- Job: keep dust and hose water out of the joint between a drive's connection box and its electronics cover, to IP65.
- The box has a groove in its flat rim, 2.5 mm wide and 2.4 mm deep. The groove's middle runs round a rectangle of 125.5 × 194.5 mm with 3 mm corner radii.
- The cover's flat face comes down until metal meets metal, so the groove's depth sets the squeeze.
- The cover is lifted for service. The seal must then stay in the groove without glue, also when the box is tilted.
- Indoor air up to 40 °C, warmed by the drive, with traces of oil.
- 20,000 a year.

Rubber hardly changes its volume, so the ring must be narrower than its groove. It is 1.7 mm wide and 3 mm high. Closing the cover presses it to 2.4 mm, a squeeze of 20%, and it then fills about 83% of the groove. The rest leaves room for tolerances and swelling.

A ring that narrow would fall out of an open box. Twenty-six round nubs, 2.7 mm across, wedge in the 2.5 mm groove, one about every 24 mm. They are 2 mm high and end 0.5 mm short of the top and bottom faces, so they do not disturb the sealing lines.

NBR stands the traces of oil. The ring is compression moulded in one closed loop, with no butt joint to leak. The mould parts half way up, which keeps flash off both sealing faces.

CAD program (build123d, mm):

```python
"""Cover gasket. Squeezed by a fifth, it fills 83% of its groove."""

from build123d import *

SEAL_INSET = 2.25
SEAL_CORNER = 3
LID_SEAL, SEAL_NUB, SEAL_NUBS = (1.7, 3), (2.7, 2), 26  # the ring's width and height; nubs that wedge it in the groove: diameter and height
Y_BOX = 13
Y_BOX_END = 212
BOX = 65


def slab(half, start, end, corner, x=0):
    """A rounded rectangle about x, from start to end."""
    with BuildSketch() as sketch:
        with Locations((x, (start + end) / 2)):
            RectangleRounded(2 * half, end - start, corner)
    return sketch.sketch


def seal_line(grow=0):
    """The middle of the groove in the box's rim, or a line so far outside it."""
    inset = SEAL_INSET - grow
    return slab(BOX - inset, Y_BOX + inset, Y_BOX_END - inset, SEAL_CORNER + grow)


def seal_band(width):
    with BuildSketch() as band:
        add(seal_line(width / 2))
        add(seal_line(-width / 2), mode=Mode.SUBTRACT)
    return band.sketch


line = seal_line().wire()
with BuildPart() as ring:
    extrude(seal_band(LID_SEAL[0]), amount=LID_SEAL[1], dir=(0, 0, 1))
    fillet(ring.edges().filter_by(Plane.XY), 0.5)
    with Locations([line.position_at((k + 0.5) / SEAL_NUBS) + Vector(0, 0, 0.5) for k in range(SEAL_NUBS)]):
        Cylinder(SEAL_NUB[0] / 2, SEAL_NUB[1], align=(Align.CENTER, Align.CENTER, Align.MIN))

result = ring.part
```
